- A blue, jewel-like badge on the front of each shoulder of a toy robot. No lamp sits behind it.
- Seat: a flat floor in the arm, with a rim at least 0.5 mm high. Seen from the front it is a rounded shield, about 13.8 mm wide and 12.5 mm high.
- Datum: the floor's fixing hole, 2.2 mm across and square to the floor. The shield reaches 6.4 mm above it and 6.1 mm below.
- The arm's wall is 1.3 mm thick there. Its back can be reached until the arm is closed.
- Children pick at it, and it must not become a loose small part.
- 200,000 a year, two to a toy.

With no lamp behind it, the badge has to catch light from the room. I make it a solid dome of tinted clear ABS, 3.1 mm high. The first millimetre is a straight edge that fills the seat below and just above the rim. From there the outline shrinks smoothly to 0.3 of its size, so the front slopes away from a picking nail.

The back is flat. It sits on the arm's floor, and it is also where the mould parts, so no parting line crosses the dome.

One 2 mm peg passes the 1.3 mm wall. Its end is melted into a head 3.2 mm across and 0.7 mm high, too wide for the 2.2 mm hole. A single peg is enough because the shield-shaped rim stops the lens from turning.

The part in CadQuery (millimetres):

```python
"""Shoulder lens."""

import cadquery as cq

WALL = 1.3
BADGE = [(0, 6.3), (4.8, 5.5), (6.8, 2.2), (4.8, -3.4), (0, -6)]  # half of the shoulder lens
CABOCHON = [(1, 1), (1.8, 0.95), (2.4, 0.82), (2.85, 0.6), (3.1, 0.3)]  # height, size
PEG_D, PEG_HEAD_GROWTH, PEG_HEAD = 2, 1.2, 0.7  # heat-staked


def facing(y):
    """The workplane at y, seen from the front: its x and y are the toy's x and z."""
    return cq.Workplane("XZ", origin=(0, y, 0))


def badge_outline(y, size=1):
    """The shoulder lens: a rounded shield."""
    points = BADGE + [(-x, z) for x, z in reversed(BADGE[:-1])]
    tangents = [None] * len(points)
    tangents[0] = tangents[-1] = (1, 0)  # level at the top
    tangents[len(BADGE) - 1] = (-1, 0)  # and at the bottom
    return facing(y).spline(
        [(x * size, z * size) for x, z in points], tangents=tangents, scale=False, makeWire=True
    )


def peg_end(d, staked):
    """Diameter and length of what stands out behind the staking face: the head, or the peg that it is melted from."""
    head = d + PEG_HEAD_GROWTH
    return (head, PEG_HEAD) if staked else (d, PEG_HEAD * (head / d) ** 2)


staked = True

end_d, end_length = peg_end(PEG_D, staked)
dome = cq.Solid.makeLoft([badge_outline(-height, size).val() for height, size in CABOCHON])

lens = (
    badge_outline(0)
    .extrude(CABOCHON[0][0])
    .union(cq.Workplane(obj=dome))
    .union(facing(0).circle(PEG_D / 2).extrude(-WALL))
    .union(facing(WALL).circle(end_d / 2).extrude(-end_length))
)

result = lens
```
